Behind each finger drive of a prosthetic hand two brass gears run in the open, next to loose wires. Cover them, and guide the wires past. It's 400 a year, four a hand.

Datum: the upper gear's axis on the motor plate's rear face; x across, y up, z rearward. The second gear is at (0, -9.5). Both are 10.5 mm in diameter. The lower shaft ends at z = 8. The upper gear has a 7 mm hub, and ends with its shaft at z = 11.3. The plate is 2 mm thick, and its rounded top reaches only 4.8 mm from the upper gear's axis. It has an M1.6 thread at (-6.4, -5.6) and a 1.8 mm hole at (6.4, -5.6); the screw is an M1.6 × 12 cap screw. A metal floor lies at y = -15.5. Behind one of the four drives a circuit board's edge lies at z = 9.4, at the lower right.

Three leads, two of 0.9 mm and one of 1.4 mm made of thin cores, pass at the upper left and must go in after soldering. Neighbouring drives leave 9.5 mm either side of x = 0, but a post beside one drive leaves only 8.1 mm on the right, from z = 4.3 to 10.7.

There is no load here, only fingers and wires to keep out, so a thin powder-printed PA12 shell used as printed will do. Its walls are 0.9 mm, and 0.75 mm at the thinnest, between the screw's hole and the lower room.

Two 11.7 mm rooms leave 0.6 mm round each gear. Only the upper hub and shaft reach further back, so a narrower tower, 8.2 mm inside, covers them and the gear rooms stay 8.2 mm deep, or 9.1 mm with their rear wall. That leaves only 0.2 mm behind the lower shaft, and such prints vary by 0.3 mm, so the shaft could rub on a closed wall. That wall therefore has a 4 mm hole at (0, -9.5), which leaves 0.5 mm round the 3 mm shaft, and 1 mm at the shaft's flat. A lead's end could poke in there, but would meet only the gear's plain face: the teeth begin 2 mm further out. A deeper room would come too near the circuit board. Below, a full wall would hit the floor. The cover is cut off flat at y = -15.2 instead, and the floor closes the opening.

The plate's top doesn't fill the front of the upper room. A plain room would leave a gap of up to 1.05 mm there, and a 0.9 mm lead could slip through it to the gears. So the front of that room has a lip, 0.9 mm thick and 10.9 mm inside: it still passes over the gear, with 0.2 mm to spare all round, or 0.05 mm if it's printed 0.3 mm too narrow, and narrows the gap to 0.65 mm. A thin core of the third lead could still slip through by itself, so these cores are tied together at both ends of the duct once they lie in it.

One screw and one 1.6 mm peg hold it, so it can't turn. The screw's boss is 10.5 mm long: that lifts the head past the cover's rear wall, which it would otherwise foul, and leaves 1.5 mm of thread in the plate.

The leads lie in a 2.7 mm duct with a slit of 0.7 mm. They are pressed in one by one, and the slit is too narrow for the 0.9 mm ones to fall out. The thin cores could, one at a time, but their ties hold them in.

The part in build123d (millimetres):

```python
"""Gear cover. It stands on the motor plate's rear face, z = 0, and has the plate's x and y."""

import math
from build123d import *

LEAD_IN = 0.3
SMALL_SINK = (1.8, 0.7)
SIDE_PLAY = 0.3
SHEET = 2  # thickness of the motor plate
MODULE = 0.5
GEAR_TEETH = 19
GEAR_W = 3
HUB_L = 4
WASHER = (3.2, 7, 0.5)
END_PLAY = 0.05
CENTRES = MODULE * GEAR_TEETH
MOTOR_SHAFT = 10
THRUST = (3, 8, 3.5)
COLLAR_L = 0.8
COLLAR_AT = {"finger": -SHEET - THRUST[2] - COLLAR_L, "thumb": THRUST[2]}
GEAR_AT = {"finger": COLLAR_AT["finger"], "thumb": -SHEET - END_PLAY - WASHER[2]}
GEAR_ROOM, HUB_ROOM, COVER_WALL, COVER_END_PLAY, COVER_SLOT = 11.7, 8.2, 0.9, 0.4, 7  # inner diameters of gear rooms and tower; wall; play behind the upper hub, half of it behind the lower shaft; width of the opening below, which the metal floor closes
GEAR_LIP, SHAFT_HOLE = 10.9, 4  # inner diameter of the lip at the upper room's front, which passes over the gear and keeps the leads out; hole behind the lower shaft
COVER_SCREW = (-6.4, -5.6)
COVER_BOSS = (3.4, 10.5)
COVER_PEG = (1.6, 1.6)
DUCT_AT, DUCT_D, DUCT_SLIT = (-6.2, 5.1), 2.7, 0.7
PISTON_Z = 8
BASE_Z = -7.5
UP = (0, 0, 1)


def belt(discs):
    """The way counter-clockwise round discs (x, y, r), as (start, end, centre, r, sweep) of the arc on each. A negative r is a hollow, 0 a corner."""
    turns = [math.atan2(b[1] - a[1], b[0] - a[0]) - math.acos((a[2] - b[2]) / math.dist(a[:2], b[:2])) for a, b in zip(discs, [*discs[1:], discs[0]])]
    arcs = []
    for (x, y, r), a, b in zip(discs, [turns[-1], *turns], turns):
        sweep = (b - a) % math.tau if r >= 0 else -((a - b) % math.tau)
        arcs.append(((x + r * math.cos(a), y + r * math.sin(a)), (x + r * math.cos(b), y + r * math.sin(b)), (x, y), r, sweep))
    return arcs


def outline(discs):
    arcs, edges = belt([(*d, 0)[:3] for d in discs]), []
    for (start, end, centre, r, sweep), after in zip(arcs, [*arcs[1:], arcs[0]]):
        if abs(r * sweep) > 1e-6:
            edges.append(Edge.make_three_point_arc(start, Vector(centre) + (Vector(start) - Vector(centre)).rotate(Axis.Z, math.degrees(sweep / 2)), end))
        if math.dist(end, after[0]) > 1e-6:
            edges.append(Edge.make_line(end, after[0]))
    return Face(Wire(edges))


def prism(discs, start, end, plane=Plane.XY, mode=Mode.ADD):
    """Extrudes an outline on a plane, from start to end along its normal."""
    extrude(plane.offset(start) * (discs if isinstance(discs, Face) else outline(discs)), end - start, dir=plane.z_dir, mode=mode)


def block(x, y, z, mode=Mode.ADD):
    prism([(x[0], y[0]), (x[1], y[0]), (x[1], y[1]), (x[0], y[1])], *z, mode=mode)


def turned(profile, at=(0, 0, 0), along=UP, mode=Mode.ADD):
    """Revolves a profile of (radius, height) about an axis."""
    frame = Plane(at, z_dir=along)
    revolve(Face(Wire.make_polygon([frame.from_local_coords((r, 0, z)) for r, z in profile])), Axis(at, along), mode=mode)


def rod(d, at, along, length, mode=Mode.ADD):
    turned([(0, 0), (d / 2, 0), (d / 2, length), (0, length)], at, along, mode)


def hole(d, at, along, depth, lead=0.0, point=False):
    """A hole with a lead-in or countersink of that size a side, ending flat or in a drill's point."""
    mouth = [(d / 2 + lead, 0), (d / 2, lead)] if lead else [(d / 2, 0)]
    turned([(0, 0), *mouth, (d / 2, depth), (0, depth + 0.3 * d * point)], at, along, Mode.SUBTRACT)


COVER_PEG_AT = (-COVER_SCREW[0], COVER_SCREW[1])


def screw_rear(kind):
    return GEAR_AT[kind] - GEAR_W - HUB_L


room, hub_room, (boss, boss_length), (peg, peg_length) = MOTOR_SHAFT - SHEET + COVER_END_PLAY / 2, -screw_rear("finger") - SHEET + COVER_END_PLAY, COVER_BOSS, COVER_PEG
length, foot = room + COVER_WALL, BASE_Z - PISTON_Z + SIDE_PLAY
with BuildPart() as cover:
    for y in (0, -CENTRES):
        rod(GEAR_ROOM + 2 * COVER_WALL, (0, y, 0), UP, length)
    rod(HUB_ROOM + 2 * COVER_WALL, (0, 0, 0), UP, hub_room + COVER_WALL)
    for (x, y), height in ((COVER_SCREW, boss_length), (COVER_PEG_AT, 2)):
        prism([(x, y, boss / 2), (x / 2, y, boss / 2)], 0, height)
    turned([(0, 0), (0, -peg_length), (peg / 2 - LEAD_IN, -peg_length), (peg / 2, LEAD_IN - peg_length), (peg / 2, 0)], (*COVER_PEG_AT, 0))
    rod(DUCT_D + 2 * COVER_WALL, (*DUCT_AT, 0), UP, length)
    for y, d, start in ((0, GEAR_LIP, 0), (0, GEAR_ROOM, COVER_WALL), (-CENTRES, GEAR_ROOM, 0)):  # the upper room begins behind its lip
        hole(d, (0, y, start), UP, room - start)
    hole(HUB_ROOM, (0, 0, 0), UP, hub_room)
    hole(SHAFT_HOLE, (0, -CENTRES, 0), UP, length)
    hole(SMALL_SINK[0], (*COVER_SCREW, 0), UP, boss_length)
    hole(DUCT_D, (*DUCT_AT, 0), UP, length)
    block((DUCT_AT[0] - DUCT_D, DUCT_AT[0]), (DUCT_AT[1] - DUCT_SLIT / 2, DUCT_AT[1] + DUCT_SLIT / 2), (0, length), Mode.SUBTRACT)
    block((-COVER_SLOT / 2, COVER_SLOT / 2), (foot, -CENTRES), (0, room), Mode.SUBTRACT)
    block((-GEAR_ROOM, GEAR_ROOM), (foot - 2, foot), (0, length), Mode.SUBTRACT)

result = cover.part
```
